A small air cylinder tilts a welding gun by a degree or two to meet the sheet. Its rod joins the piston to a clevis outside.

- Piston: brass, 12 mm thick, with an M8 thread right through. A spring bears on its far side.
- Clevis: an 8.5 mm wall with an M8 thread. Behind the wall a link's eye swings past with 1 mm to spare.
- The facing surfaces of piston and clevis must stand 71.2 mm apart.
- Between them the rod slides 21 mm through a 12 mm bronze guide and an O-ring of 11.6 x 2.4 mm, which is fitted over the rod's end.
- Loads at 8 bar: 550 N of pull, and up to 220 N sideways at the clevis's pin, 57 mm outside the guide.
- The outer end meets dripping cooling water.

Yearly quantity: 200.

Water reaches the rod and an O-ring runs on it, so it must not rust: stainless 303, which also turns freely. A sawn length of bar gets a thread at each end and is then ground to 11.96 mm, a running fit in the guide.

The side load decides the strength. At the guide it bends the rod with 220 x 57 = 12,500 N mm, or about 75 MPa in a 12 mm section. The pull adds 550 / 29.5 = 19 MPa at the thread's relief.

The ground length ends in two shoulders 71.2 mm apart. Piston and clevis are tightened hard against them, so that the joint's preload, not the thin thread, takes the bending.

The stubs differ. The piston's is 11 mm long and stays 1 mm below the face where the spring sits. The clevis's is 8.5 mm, just the wall's thickness, since a longer one would touch the link's eye. A slim taper at each shoulder eases the O-ring on.

CAD program (CadQuery, mm):

```python
"""Equaliser rod."""

import math
import cadquery as cq


def sin(a):
    return math.sin(math.radians(a))


def cos(a):
    return math.cos(math.radians(a))


def turned(point, a):
    return point[0] * cos(a) - point[1] * sin(a), point[0] * sin(a) + point[1] * cos(a)


M8 = (8, 1.25)  # diameter, pitch
RELIEF = 2
EQ_AT = (89.5, -343)
EQ_SPIGOT = 6.5
EQ_ROD_RUN_D = 11.96
EQ_THREAD_L = (11, 8.5)
EQ_SWING = 1.6  # the gun welds in the middle of its float, 7 mm each way at the tips
CLEVIS_PIN = (163, EQ_AT[1])
STEM_PIN = (189.5, -337)
CLEVIS_L = 20
EQ_LINK = math.dist(CLEVIS_PIN, STEM_PIN)


def rod_travel(swing):
    """How far the equaliser's rod goes in when the tips are lowered by that angle."""
    x, z = turned(STEM_PIN, -swing)
    return CLEVIS_PIN[0] - x + math.sqrt(EQ_LINK ** 2 - (z - CLEVIS_PIN[1]) ** 2)


EQ_OUT = rod_travel(-EQ_SWING)
EQ_ROD_X = EQ_OUT - EQ_SPIGOT
EQ_ROD_L = CLEVIS_PIN[0] - CLEVIS_L - EQ_AT[0] - EQ_ROD_X


def thread_end(thread, length, start, way):
    """Profile of a threaded stub from its shoulder to its tip: relief, thread, chamfer."""
    d, pitch = thread
    r, root = d / 2, d / 2 - 0.75 * pitch
    return [
        (root, start),
        (root, start + way * RELIEF),
        (r, start + way * RELIEF),
        (r, start + way * (length - pitch * 0.75)),
        (root, start + way * length),
        (0, start + way * length),
    ]


r = EQ_ROD_RUN_D / 2

profile = [
    *thread_end(M8, EQ_THREAD_L[0], 0, -1)[::-1],
    (r - 0.4, 0),
    (r, 1),
    (r, EQ_ROD_L - 1),
    (r - 0.4, EQ_ROD_L),
    *thread_end(M8, EQ_THREAD_L[1], EQ_ROD_L, 1),
]

result = (
    cq.Workplane("XZ")
    .polyline(profile)
    .close()
    .revolve(360, (0, 0, 0), (0, 1, 0))
)
```
